A drone's satellite receiver stands on a thin mast, clear of the power leads. The part to design joins the two.

- Below: a round tube, 8 mm outside with a 1 mm wall. It has no flat or key.
- Above: the receiver, 32 g, with a flat underside 40 mm across. It is stuck on with one pad of foam tape, 24 x 15 mm, which needs full support.
- The receiver holds a compass. The user turns it to face the nose and then fixes it with a hex key, and it must stay there under vibration.
- The receiver's cable winds round the mast, so the part should stay slim below the receiver.
- Magnetic materials are best avoided this close to the compass.

500 aircraft a year take one each.

The user must be able to turn the receiver to any angle and lock it, so I use a slit cup with a pinch screw under a flat disc. It is milled in one piece from 6061 aluminium, which is not magnetic.

The disc is 32 mm in diameter and 2 mm thick. The tape's diagonal is 28.3 mm, so the whole pad is supported, and the disc stays hidden under the receiver's 40 mm flat.

The cup grips 16 mm of the mast, twice its diameter, which keeps the receiver from rocking. Its bore is 8.05 mm with a small lead-in, and its outside is only 10.4 mm, to leave room for the cable. The 1.2 mm wall closes easily.

One ear, reaching 10.6 mm from the axis, holds an M2.5 screw across a 1 mm saw slit. One side has a clearance hole and the other is threaded, so no nut is needed. The screw is A2 stainless, as a common steel one is magnetic, and goes in with medium threadlocker so that vibration doesn't loosen it. Slackening the screw to turn the receiver breaks the threadlocker's hold, so the user then takes the screw out and gives it a fresh drop before tightening it.

The slit is cut by a 40 mm saw centred 18 mm from the axis and 2 mm below the cup's mouth, which leaves 11 mm for the hub's radius and clears the disc by 1 mm. A 20 mm saw, centred 13.5 mm from the axis, would have only 2.9 mm beside the ear for the radius of its hub, and the saw's own 5 mm bore takes 2.5 mm of that. The part is 21 mm tall.

The part in CadQuery (millimetres):

```python
"""Mast seat."""

import cadquery as cq

M25 = 2.5
M25_CLEAR = 2.7
EDGE = 0.4  # the bore's lead-in
GRIP_PLAY = 0.05  # of a tube in its clamp before the screws are drawn up
MAST_D = 8
MAST_CUP_D, MAST_GRIP = 10.4, 16
MAST_EAR, MAST_EAR_OUT, MAST_EAR_ROUND = (6, 5.6), 10.6, 2.6
MAST_SLIT, MAST_SAW_D, MAST_SAW_OUT, MAST_SAW_GAP = 1, 40, 18, 1  # the saw stops short of the disc by the gap
SEAT_D, SEAT_T, SEAT_H, SEAT_EAR_AT = 32, 2, 21, 7.5


def along_z(outline):
    """A piece turned about z, from (z, diameter) corners."""
    return (
        cq.Workplane("XZ")
        .polyline([(d / 2, z) for z, d in outline])
        .close()
        .revolve(360, (0, 0), (0, 1))
    )


def tube_seat(d, mouth, depth, lead):
    """A clamp's bore for a tube, upward from its mouth, with a lead-in."""
    bore = d + GRIP_PLAY
    return along_z([(mouth, 0), (mouth, bore + 2 * lead), (mouth + lead, bore), (mouth + depth, bore), (mouth + depth, 0)])


MAST_PINCH = MAST_EAR_OUT - MAST_EAR[1] / 2


def cup_body(length):
    ear = cq.Workplane("XY").box(MAST_EAR_OUT, MAST_EAR[0], length, centered=(False, True, False))
    return (
        cq.Workplane("XY")
        .circle(MAST_CUP_D / 2)
        .extrude(length)
        .union(ear)
        .edges("|Z")
        .edges("<X")
        .fillet(MAST_EAR_ROUND)
    )


def ear_corners(length, ear_at):
    """The ear's profile as (out, along the cup), from the flange to beyond the mouth."""
    r, half, last = MAST_CUP_D / 2, MAST_EAR[1] / 2, length - 0.3
    return [(MAST_EAR_OUT + 1, last), (r, last), (r, ear_at + half), (MAST_EAR_OUT, ear_at + half), (MAST_EAR_OUT, ear_at - half), (r, ear_at - half), (r, -3)]


def mast_cup(length, ear_at):
    """A slit cup with a pinch ear toward +x; its mouth is at z = 0."""
    corners = ear_corners(length, ear_at)
    around_ear = (
        cq.Workplane("XZ", origin=(0, MAST_CUP_D, 0))
        .polyline(corners + [(corners[0][0], corners[-1][1])])
        .close()
        .extrude(2 * MAST_CUP_D)
        .edges("|Y and (not >X)")
        .fillet(MAST_EAR_ROUND)
    )
    saw = (
        cq.Workplane("XZ")
        .center(MAST_SAW_OUT, length - MAST_SAW_GAP - MAST_SAW_D / 2)
        .circle(MAST_SAW_D / 2)
        .extrude(MAST_SLIT / 2, both=True)
    )
    cup = cup_body(length).cut(around_ear).cut(tube_seat(MAST_D, 0, MAST_GRIP, EDGE)).cut(saw)
    for d, way in ((M25_CLEAR, 1), (M25, -1)):
        cup = cup.cut(cq.Workplane("XZ").center(MAST_PINCH, ear_at).circle(d / 2).extrude(way * MAST_CUP_D))
    return cup


disc = cq.Workplane("XY", origin=(0, 0, SEAT_H - SEAT_T)).circle(SEAT_D / 2).extrude(SEAT_T)

result = mast_cup(SEAT_H - SEAT_T, SEAT_EAR_AT).union(disc)
```
